- Task: squeeze a rubber ring onto a motor's power lead, to seal it and hold it.
- Datum: the deck of the metal outlet block, z = 0, and the lead's axis.
- Block's neck: M12 x 1 outside, threaded from z = 1.5 to its top at z = 6.5.
- Rubber ring: on the neck's top, 11 across, 4.5 high when free. It seals at 3.8 high.
- Lead: 7 thick, passing straight up.
- Room: nothing above z = 15. A clamp for another lead stands 9.8 from this lead's axis, with its top at z = 3. A spanner must be able to turn the part.
- Outdoor-type splash and oil mist; tightened once, seldom opened.
- 20,000 a year.

The load is only squeezed rubber, so a plastic nut will do: PA6-GF30, moulded and then tapped.

With its foot 1.3 above the deck, the inner roof must lie 3.8 over the neck's top. That makes the hollow 9.0 deep, and with a 1.3 roof the nut is 10.3 high. Its top comes to z = 11.6.

The M12 x 1 thread runs 6.4 up from the foot, 1.2 past the neck's top. The nut can therefore go further down when the rubber settles, before foot or thread runs out. At least four full turns engage.

A hexagon of 14 across flats, 5 high, takes the spanner. Its corners reach 8.1 from the axis and pass the clamp. The spanner's jaws reach further, so it must lie above the clamp, where the upper 3.3 of the hexagon is free. Above it the nut is round, 13.7 across with a 2 mm top radius. Only about 0.9 of wall lies outside the thread there, so the nut must be tightened with care.

The roof's hole is 7.4, and its inner corner slopes to press the rubber inward.

The part in OpenSCAD (millimetres):

```openscad
// Gland nut. z = 0 lies on its foot, 1.3 above the outlet block's deck.

$fn = 96;

PLASTIC_DRAFT = 0.6;
GLAND_THREAD = 12;  // M12 x 1
GLAND_PITCH = 1;
NECK_H = 6.5;
NECK_BORE = 7.4;
NUT_AF = 14;
NUT_HEX_H = 5;
NUT_D = 13.7;
NUT_H = 10.3;
NUT_R = 2;
NUT_LIFT = 1.3;
NUT_WALL = 1.3;
INSERT_D = GLAND_THREAD - GLAND_PITCH;
eps = 0.01;

function lean(height, angle) = height * tan(angle);

// Points of an arc about c, from angle a to angle b.
function arc(c, r, a, b, steps = 24) =
    [for (i = [0:steps]) let (t = a + (b - a) * i / steps) c + r * [cos(t), sin(t)]];

INSERT_START = NECK_H - NUT_LIFT;
INSERT_END = NUT_H - NUT_WALL;
NUT_THREAD_L = INSERT_START + 1.2;

// The drafted round body, its top edge rounded.
module nut_body() {
    slope = lean(NUT_H, PLASTIC_DRAFT);
    round_x = NUT_D / 2 - NUT_R * (1 - sin(PLASTIC_DRAFT)) / cos(PLASTIC_DRAFT);
    rotate_extrude()
        polygon(concat(
            [[0, 0], [NUT_D / 2 + slope, 0]],
            arc([round_x, NUT_H - NUT_R], NUT_R, PLASTIC_DRAFT, 90),
            [[0, NUT_H]]
        ));
}

module nut_hollow() {
    rotate_extrude()
        polygon([
            [0, -eps],
            [INSERT_D / 2 + 0.07, -eps],
            [INSERT_D / 2 + 0.07, 0],
            [INSERT_D / 2, INSERT_END - 1],
            [INSERT_D / 2 - 1, INSERT_END],
            [NECK_BORE / 2, INSERT_END],
            [NECK_BORE / 2, NUT_H + eps],
            [0, NUT_H + eps]
        ]);
}

// The gland nut as it leaves the mould.
module nut_moulding() {
    difference() {
        union() {
            cylinder(
                h = NUT_HEX_H,
                r1 = NUT_AF / 2 / cos(30),
                r2 = (NUT_AF / 2 - lean(NUT_HEX_H, PLASTIC_DRAFT)) / cos(30),
                $fn = 6
            );
            nut_body();
        }
        nut_hollow();
    }
}

difference() {
    nut_moulding();
    translate([0, 0, -eps])
        cylinder(h = NUT_THREAD_L + eps, r = GLAND_THREAD / 2);
}
```
